The top of a serving robot is an arch over its trays, and a pair of these parts, one on each side, bridges the front and rear uprights inside it. Measured from the robot's middle and the floor, the 20 mm wide uprights are centred 218 mm ahead and 172 mm behind, with M5 threads in their outer sides at heights of 968 and 996 mm; a lining passes below with its outside at 1,170 mm, turning down through radii of 167 mm in front and 152 mm behind; a cross beam is held by two M4 screws at 1,177.6 mm, 16 mm either side of the middle; and the cover's inside is at 1,195 mm. A hand resting on top presses with 100 N, half on each part, indoors and dry. Yearly need: 800.

The part must follow a curve in one plane and carry load in that plane, which is just what a flat laser-cut strip does well. No bend is needed.

The strip is 18.5 mm wide. Its inner edge runs 0.5 mm off the lining and its top ends at 1,189 mm, 6 mm under the cover. Over the uprights this width leaves more than 6 mm of steel on either side of the 5.5 mm holes.

Taken as a simple beam between the uprights, 390 mm apart, 50 N entering at the two beam screws gives at most 22.05 N × 202 mm = 4.45 N m, at the front one. In 3 mm S235, less the screw hole, that is about 30 MPa. The feet are held by two screws each, 28 mm apart, so they resist turning and the true stress is lower.

The strip ends 10 mm below its lowest holes. Zinc plating is enough indoors.

The model, in CadQuery:

```python
"""Crown bow."""

import cadquery as cq

MEDIUM = 3
CLEAR = {2: 2.4, 3: 3.4, 4: 4.5, 5: 5.5, 6: 6.6, 10: 11}  # clearance holes, ISO 273 medium
LINER_FRONT = -206
LINER_REAR = 160
LINER_TOP = 1168
LINER_T = 2
FRONT_R, REAR_R = 165, 150  # upper corners of the opening
BAR = 20
UPRIGHT_X = 45
UPRIGHT_YS = (LINER_FRONT - LINER_T - BAR / 2, LINER_REAR + LINER_T + BAR / 2)
FRAME_X = UPRIGHT_X + BAR / 2
BOW_ZS = (968, 996)
BOW_W, CROWN_BEAM, CROWN_BEAM_Z, CROWN_SCREW_Y = 20, (2 * FRAME_X, 50, 8), 1173.6, 16


def opening_outline(grow=0.0):
    """The side view of the opening above the bow's feet, grown by so much."""
    foot = BOW_ZS[0] - 10
    return (
        cq.Workplane("YZ")
        .moveTo(LINER_FRONT - grow, foot)
        .lineTo(LINER_FRONT - grow, LINER_TOP - FRONT_R)
        .tangentArcPoint((LINER_FRONT + FRONT_R, LINER_TOP + grow), relative=False)
        .lineTo(LINER_REAR - REAR_R, LINER_TOP + grow)
        .tangentArcPoint((LINER_REAR + grow, LINER_TOP - REAR_R), relative=False)
        .lineTo(LINER_REAR + grow, foot)
        .close()
    )


upright_holes = (
    cq.Workplane("YZ")
    .pushPoints([(y, z) for y in UPRIGHT_YS for z in BOW_ZS])
    .circle(CLEAR[5] / 2)
    .extrude(MEDIUM)
)
crown_holes = (
    cq.Workplane("YZ")
    .pushPoints([(s * CROWN_SCREW_Y, CROWN_BEAM_Z + CROWN_BEAM[2] / 2) for s in (-1, 1)])
    .circle(CLEAR[4] / 2)
    .extrude(MEDIUM)
)

bow = (
    opening_outline(BOW_W + 1).extrude(MEDIUM)
    .cut(opening_outline(LINER_T + 0.5).extrude(MEDIUM))
    .cut(upright_holes)
    .cut(crown_holes)
)

result = bow
```
